A proximity switch stands upright in a slot in a gripper's side, and this bracket clamps it there. Datum: the switch's axis, at the middle of the pocket's height.
- Switch: plain 8 mm barrel, 25 mm long, its lower end 2 mm below the datum, with a thin steel wall that must not be crushed.
- Pocket in the housing: 26 wide and 15.6 high with 2.2 mm corners, its floor 1.4 mm behind the axis.
- Two M3 threads in the floor, 4.4 mm deep, seen from outside: one 8 mm to the right and 4.4 mm down, the other 8 mm to the left and 4.4 mm up.
- It may stand out up to 10 mm in front of the axis.
- A fitter removes it with one hex key from outside. 800 a year.

The clamp must grip the barrel before it reaches the pocket's floor. A round-bottomed saddle 8.1 mm wide takes the front of the switch, and the back of the bracket stays 0.4 mm off the floor, so the screws' force goes into the barrel.

The saddle's width is 8.1 ± 0.05 mm, measured after anodising. Its sides reach 1 mm past the barrel's widest point. At a plain 8 mm it would have no play there, and anodising would narrow it by another 0.01 to 0.02 mm, so it could jam and pinch the thin wall before the crown bears.

The block is 21.5 × 15 × 8 mm, with 3 mm over the saddle's crown. Two opposite corners are milled down to 2 mm lugs, which sink the M3 heads. Between those notches and the saddle only about 0.8 mm is left, so it is 7075-T6, and the screws take just 0.2 N m, which also spares the barrel.

Milled from bar and anodised black. Half a turn maps it onto itself, so it cannot be fitted the wrong way up.

CAD program (CadQuery, mm):

```python
"""Switch bracket. A saddle over the switch, with a screw sunk into two opposite corners.

Its origin is the middle of its back, 1 behind the switch's axis; z points out of the pocket, y up.
SWITCH_X and BRACKET_X count from the gripper's axis."""

import cadquery as cq

CLEARANCE = {2.5: 2.9, 3: 3.4, 4: 4.5, 5: 5.5, 8: 8.5}
SWITCH_D = 8
SADDLE_PLAY = 0.1  # across the barrel, after anodising, so that the crown bears and not the sides
SWITCH_X = 56
BRACKET_W = 21.5
BRACKET_H = 15
BRACKET_CORNER = 1
BRACKET_X, BRACKET_T, BRACKET_LUG_T, BRACKET_NOTCH_R = 55, 8, 2, 3.25
BRACKET_SCREW = 3
BRACKET_SCREW_Y = 8
BRACKET_SCREW_DZ = 4.4
BRACKET_SCREWS = ((BRACKET_SCREW_Y, -BRACKET_SCREW_DZ), (-BRACKET_SCREW_Y, BRACKET_SCREW_DZ))


# Set back by half the play, so that the crown still touches the barrel
saddle = (
    cq.Workplane("XZ")
    .center(0, SWITCH_X - BRACKET_X - (BRACKET_T + SADDLE_PLAY) / 2)
    .slot2D(BRACKET_T + SWITCH_D + SADDLE_PLAY, SWITCH_D + SADDLE_PLAY, 90)
    .extrude(BRACKET_H, both=True)
)

notch = (
    cq.Workplane("XY")
    .box(BRACKET_W, BRACKET_H, BRACKET_T, centered=False)
    .edges("|Z")
    .fillet(BRACKET_NOTCH_R)
    .translate(
        (
            BRACKET_SCREW_Y - BRACKET_NOTCH_R,
            BRACKET_NOTCH_R - BRACKET_SCREW_DZ - BRACKET_H,
            BRACKET_LUG_T,
        )
    )
)

bracket = (
    cq.Workplane("XY")
    .box(BRACKET_W, BRACKET_H, BRACKET_T, centered=(True, True, False))
    .edges("|Z")
    .fillet(BRACKET_CORNER)
    .cut(saddle)
    .cut(notch)
    .cut(notch.rotate((0, 0, 0), (0, 0, 1), 180))
    .pushPoints(BRACKET_SCREWS)
    .circle(CLEARANCE[BRACKET_SCREW] / 2)
    .cutThruAll()
)

result = bracket
```
